Inside a drone battery, two stacked pouch cells lie under a circuit board. Something has to keep the stack from knocking about in flight and in hard landings, yet let it grow: allow 0.85 mm of swelling over the battery's life.

The upper cell is covered by a smooth plastic sheet of 31 x 78 mm. From that sheet to the underside of the board there are 2.3 mm when the battery is new. The board is 1 mm thick and held only at its edges, so do not load it heavily. Cell leads come up in front of the cells, outside this area. The battery gets warm in use. One per battery, 20,000 a year.

The gap shrinks from 2.3 mm to 1.45 mm as the cells age, and the part must press lightly at both ends of that range. A rigid spacer would pass the swelling straight to the board, so this is soft foam.

It starts 3.2 mm thick. Closing the battery squeezes it by 0.9 mm, or 28 percent, which holds the stack from the first day. Full swelling takes it to 55 percent, which foam still allows.

The pad is a strip of 12 x 56 mm, a little over a quarter of the cell's face. A full-size pad would press on the board with nearly four times the force. The strip runs lengthwise, so it steadies the cells at front and back alike.

It is cut from sheet with a steel-rule die and stuck down with tape. The corners are rounded by 2 mm.

CAD program (CadQuery, mm):

```python
"""Cell pad. The battery board presses it down to 2.3, and it gives further as the cells swell."""

import cadquery as cq

CELL_PAD = (12, 56)
CELL_PAD_T = 3.2

result = cq.Workplane("XY").rect(*CELL_PAD).extrude(CELL_PAD_T).edges("|Z").fillet(2)
```
